Four of these guide a 4.4 kg battery down into a boat's hull and hold it sideways, two on each side. Heights are from the keel, widths from the centreline.

- Hull: ASA. Its inner bottom is an arc of 442 mm radius, centred 202.5 mm beyond the centreline and 390.7 mm up. A spray rail leaves a groove in it, 9 mm wide and 2 mm deep, 67 mm out and 40 mm up.
- Tray under the battery: its edge is at 62 mm, its top at 51 mm.
- Battery case: 142 mm wide at its floor, which lies at 51 mm and has edges rounded to 7 mm; its sides lean out by 3 degrees. Its flange hangs over at 139 mm; stay below it.
- The battery is lowered blind, by wet hands. Its middle then lies 92 mm up, and two straps round it and the tray hold it down.
- Load: 20 g sideways when the boat lands on its side, 860 N in all; the forward piece, nearer the battery's middle, takes about 680 N of it.
- They stand 24 mm ahead of and 88 mm behind the battery's middle.
- Quantity: 600 a year.

A flat plate standing across the hull is enough, so the cheek is cut from 6 mm ABS sheet and bonded by its edge. One outline serves all four places, turned over for the other side.

Its back follows the hull's arc up to 81 mm, 0.15 mm clear for adhesive; above that it is plumb, up to 8.5 mm off the hull. It bridges the rail's groove, which leaves 59 mm of its 68 mm of edge to bond. Its toe meets the tray's edge and ends level with the tray's top.

The inner edge leans 3 degrees with the case and leaves 0.5 mm of play. Above the case's rounded edge it bears from 58 to 78 mm high: 680 N over 20 × 6 mm is 5.7 MPa on average. Above that it opens by 7 mm over the last 12 mm, as a lead-in for the battery. The top, at 90 mm, is well under the flange.

The load acts at 92 mm, above the bearing, so it presses hardest at the upper end. If the pressure falls to nothing at 58 mm, its peak is 11 MPa, where ABS yields at some 40 MPa, and its middle is at 71 mm. The straps must then keep the battery from tipping: 860 N × 21 mm is 18 N m, or about 140 N between the two at a lever of 130 mm.

The part in FreeCAD (millimetres):

```python
"""Battery cheek. The starboard one, seen from aft: its toe meets the tray, and its back lies on the hull."""

import math
import FreeCAD as App
import Part
from FreeCAD import Vector

WALL = 3
BOND = 0.15  # line of methacrylate between clamped faces of ABS and ASA
KEEL_R, DEADRISE, BILGE_R = 40, 30, 445  # the V bottom across the hull
BULKHEAD_T = 6
STRINGER_LOW = 48
TRAY_T, TRAY_W = 3, 124
CHEEK_PLAY = 0.5
CHEEK_TOP = 90
CHEEK_LEAD = (7, 12)
CASE_W = 138
CASE_T = 2
CASE_DRAFT = 3


def sin(degrees):
    return math.sin(math.radians(degrees))


def cos(degrees):
    return math.cos(math.radians(degrees))


def tan(degrees):
    return math.tan(math.radians(degrees))


def polar(length, degrees):
    return Vector(length * cos(degrees), length * sin(degrees), 0)


BILGE_CENTRE = Vector(0, KEEL_R, 0) + polar(BILGE_R - KEEL_R, 90 + DEADRISE)


def bilge_z(y, depth=0):
    """Height of the V bottom amidships, so deep under its outer face."""
    return BILGE_CENTRE.y - math.sqrt((BILGE_R - depth) ** 2 - (y - BILGE_CENTRE.x) ** 2)


floor = STRINGER_LOW + TRAY_T
side, knee = CASE_W / 2 + CASE_T + CHEEK_PLAY, CHEEK_TOP - CHEEK_LEAD[1]
lean = side + (knee - floor) * tan(CASE_DRAFT)

toe, middle, back = [Vector(y, bilge_z(y, WALL + BOND), 0) for y in (TRAY_W / 2, lean + 10, lean + 40)]
bilge = Part.Arc(toe, middle, back).toShape()
outline = Part.makePolygon([
    back,
    Vector(lean + 40, CHEEK_TOP, 0),
    Vector(lean + CHEEK_LEAD[0], CHEEK_TOP, 0),
    Vector(lean, knee, 0),
    Vector(side, floor, 0),
    Vector(TRAY_W / 2, floor, 0),
    toe,
])
cheek = Part.Face(Part.Wire([bilge] + outline.Edges)).extrude(Vector(0, 0, BULKHEAD_T))

result = cheek
Part.show(result)
```
